A take-out robot stands on the top of an injection moulding machine's fixed platen, and this part is its base: it joins the robot's steel column to the platen. Measured from its middle, the platen has eight M16 threads at x = ±105 mm and y = ±70 and ±140 mm, and its edge on the mould side is at x = 130 mm, which nothing may pass. The column is a steel box, 160 mm in x by 200 mm in y with an 8 mm wall, and is welded on centrally; it brings a moment of up to 3.5 kN m that tips the robot along y. The shop is dry and indoors, and 250 are needed a year.

The part has to spread the column's moment to eight screws and take a weld, so it is a flat plate of S235, laser-cut and drilled.

The outline is 250 × 330 mm. That leaves 20 and 25 mm from the hole centres to the edges and stops 5 mm short of the platen's edge. The holes are 17.5 mm for M16.

Tipping about the plate's end loads each of the two far screws with about 3.4 kN. They pull 40 mm outside the column's wall, so the plate bends with 6.8 kN × 40 mm = 272 N m. Over 250 mm of width and 20 mm of thickness that is 16 MPa, which keeps the base stiff as well as strong.

The 128 × 168 mm window takes out about 3.3 kg. It still leaves an 8 mm ledge inside the column's wall, so the wall stands fully on the plate.

The part in FreeCAD (millimetres):

```python
"""Platen flange."""

import FreeCAD as App
import Part
from FreeCAD import Vector

FOOT_T = 20
RISER_W = 160
RISER_L = 200
RISER_WALL = 8
RISER_R = 16
PLATEN_W, PLATEN_L, PLATEN_GRID, PLATEN_HOLE_D = 250, 330, 35, 17.5  # for M16 screws on the grid of EUROMAP 18
PLATEN_HOLES = [(i * PLATEN_GRID, j * PLATEN_GRID) for i in (-3, 3) for j in (-4, -2, 2, 4)]


def pad(length, width, radius, z0, z1):
    box = Part.makeBox(length, width, z1 - z0, Vector(-length / 2, -width / 2, z0))
    corners = [e for e in box.Edges if e.BoundBox.ZLength > (z1 - z0) / 2]
    return box.makeFillet(radius, corners)


def bore(points, d, depth):
    return [Part.makeCylinder(d / 2, depth, Vector(x, y, -depth)) for x, y in points]


def riser_plate(width, length):
    plate = pad(width, length, 10, -FOOT_T, 0)
    return plate.cut(pad(RISER_W - 4 * RISER_WALL, RISER_L - 4 * RISER_WALL, RISER_R, -FOOT_T, 0))


flange = riser_plate(PLATEN_W, PLATEN_L)
flange = flange.cut(bore(PLATEN_HOLES, PLATEN_HOLE_D, FOOT_T))

result = flange
Part.show(result)
```
